This tongue for a toy raptor lies in the open mouth and is lifted 21° by the lower jaw at every bite, 10,000 times in the toy's life. It hangs on a 2 mm steel pin between bosses 7.4 mm apart; measured from that pin, x forward and z up, a fixed throat wall has its rear face at x = 2.3 with a notch 7.6 mm wide that ends at z = 4.7, and above that notch the wall can serve as the rest stop. Children will pull on it, and it must hold 70 N; the shut mouth leaves about 46 mm between the pin and the lower front teeth, and production is 200,000 a year.

It should feel soft. A fixed tongue of TPE would stand 10,000 bends, as 21° over 10 mm of a root 4.7 mm thick strains it only 9%, but it would push back on the jaw at every bite. So it swings on the pin, and the jaw lifts it without bending it. TPE gives the feel, and the mould parts at the middle plane.

The pull settles the eye. It is 6.2 mm across and 7 mm wide with a 2.3 mm hole, so the section beside the pin is (6.2 − 2.3) × 7 = 27 mm², and 70 N puts 2.6 MPa on it. The blade is an oval of about 4 by 6.4 mm halfway along, which sees 3.5 MPa. It thins toward a rounded tip, 45 mm from the pin. A child grips it there: 10 mm back from the tip it is 3.8 by 5.6 mm, and 70 N puts 4.2 MPa on it. Soft TPEs break at some 5 to 10 MPa, so the grade must have a tensile strength of at least 8 MPa.

A flat heel rises from the eye to z = 5.9. It leans on the wall for 1.2 mm above the notch and holds the tongue at its rest angle. The blade is at most 6.8 mm wide where it passes the notch.

CAD program (CadQuery, mm):

```python
"""Tongue. It swings on a pin, so the jaw lifts it without bending it; at rest its heel leans on the throat.
x is forward and z up, from the toy's origin and not from the pin, whose axis is at TONGUE_PIVOT (x, z)."""

import math
import cadquery as cq

GAP = 0.3  # play on the diameter of the pin's hole
FAR = 30  # beyond the flanks
THROAT_X = 82.5
TONGUE_PIVOT = (80.2, 97.5)
TONGUE = [(*TONGUE_PIVOT, 2, 3.1), (84.5, 97.4, 2.35, 3.4), (90.9, 97.1, 2.2, 3.4), (98.4, 94.6, 2, 3.4), (105.9, 92.6, 2, 3.2), (114.5, 93.1, 1.9, 2.8), (121, 94.3, 1.7, 2.3),
          (124, 95.1, 1.4, 1.7), (125.2, 95.4, 0.6, 0.7)]
TONGUE_EYE, TONGUE_Y, TONGUE_HEEL = 6.2, 3.5, 103.4  # a pin through its eye holds it: 70 N puts 2.6 MPa on the eye, 3.5 on the blade halfway along and 4.2 at 10 mm from its tip
JAW_PIN = 2


def toward(start, length, angle):
    return (start[0] + length * math.cos(math.radians(angle)), start[1] + length * math.sin(math.radians(angle)))


def between(a, b, t):
    return (a[0] + (b[0] - a[0]) * t, a[1] + (b[1] - a[1]) * t)


def totals(lengths):
    """The distance from the start to each end of the given lengths."""
    runs = [0]
    for length in lengths:
        runs.append(runs[-1] + length)
    return runs


def interval(knots, s):
    """The index of the last knot that is not beyond s."""
    return sum(knot <= s for knot in knots) - 1


def smooth(knots, rows):
    """A function that runs through the rows at the knots, and never overshoots them."""
    rates = [[(v - u) / (t1 - t0) for u, v in zip(a, b)] for a, b, t0, t1 in zip(rows, rows[1:], knots, knots[1:])]
    slopes = [rates[0], *([2 * p * q / (p + q) if p * q > 0 else 0 for p, q in zip(a, b)] for a, b in zip(rates, rates[1:])), rates[-1]]

    def row_at(s):
        k = min(max(interval(knots, s), 0), len(rows) - 2)
        h = knots[k + 1] - knots[k]
        t = min(max((s - knots[k]) / h, 0), 1)
        return [(1 + 2 * t) * (1 - t) ** 2 * a + t * (1 - t) ** 2 * h * p + t * t * (3 - 2 * t) * b + t * t * (t - 1) * h * q
                for a, b, p, q in zip(rows[k], rows[k + 1], slopes[k], slopes[k + 1])]

    return row_at


def spread(rows, step):
    """An even number of rows at equal steps through the given ones."""
    runs = totals(math.hypot((math.dist(a[:2], b[:2]) + math.dist(a[2:4], b[2:4])) / 2, a[4] - b[4]) for a, b in zip(rows, rows[1:]))
    row_at, count = smooth(runs, rows), 2 * round(runs[-1] / step / 2) + 1
    return [row_at(runs[-1] * k / count) for k in range(count + 1)]


def railed(spine):
    """Rows with rails, from rows (x, z, half height, ...) along a centre line."""
    rows = []
    for k, (x, z, half, *rest) in enumerate(spine):
        a, b = spine[max(k - 1, 0)], spine[min(k + 1, len(spine) - 1)]
        way = math.degrees(math.atan2(b[1] - a[1], b[0] - a[0]))
        rows.append((*toward((x, z), half, way + 90), *toward((x, z), half, way - 90), *rest))
    return rows


def arch(span, high, count):
    """Evenly spaced points (across, up) of a half section, from rail to rail."""
    fine = [(span / 2 * (1 - math.cos(math.pi * k / 120)), high * math.sin(math.pi * k / 120) if 0 < k < 120 else 0) for k in range(121)]
    runs = totals(math.dist(a, b) for a, b in zip(fine, fine[1:]))
    spots = [(min(interval(runs, s := runs[-1] * k / count), 119), s) for k in range(count + 1)]
    return [between(fine[i], fine[i + 1], (s - runs[i]) / (runs[i + 1] - runs[i])) for i, s in spots]


def spline(points, tangents):
    return cq.Edge.makeSpline(points, tangents, parameters=list(range(len(points))), scale=False)


def limb(rows, step, count):
    """A whole limb, whose widest line lies at y = 0. Its rows give its half thickness."""
    wires = []
    for row in spread(rows, step):
        span = math.dist(row[:2], row[2:4])
        half = [(between(row[:2], row[2:4], across / span), up) for across, up in arch(span, row[4], count)]
        ring = [cq.Vector(x, way * up, z) for way, side in ((1, half[:-1]), (-1, half[:0:-1])) for (x, z), up in side]
        ring = ring[count // 2:] + ring[:count // 2 + 1]
        crown, keel = (ring[1] - ring[-2]) * 0.5, (ring[count + 1] - ring[count - 1]) * 0.5
        wires.append(cq.Wire.assembleEdges([spline(ring[:count + 1], [crown, keel]), spline(ring[count:], [keel * 0.97, crown * 0.97])]))
    return cq.Solid.makeLoft(wires)


x, z = TONGUE_PIVOT
heel = (
    cq.Workplane("XZ")
    .polyline([(x - 1.5, z), (THROAT_X - 0.02, z), (THROAT_X - 0.02, TONGUE_HEEL), (x + 0.3, TONGUE_HEEL)])
    .close()
    .extrude(TONGUE_Y, both=True)
)
pin_hole = cq.Workplane("XZ").moveTo(x, z).circle((JAW_PIN + GAP) / 2).extrude(FAR, both=True)

result = (
    cq.Workplane("XZ")
    .moveTo(x, z)
    .circle(TONGUE_EYE / 2)
    .extrude(TONGUE_Y, both=True)
    .union(heel)
    .union(cq.Workplane(obj=limb(railed(TONGUE), 1.2, 8)))
    .cut(pin_hole)
)
```
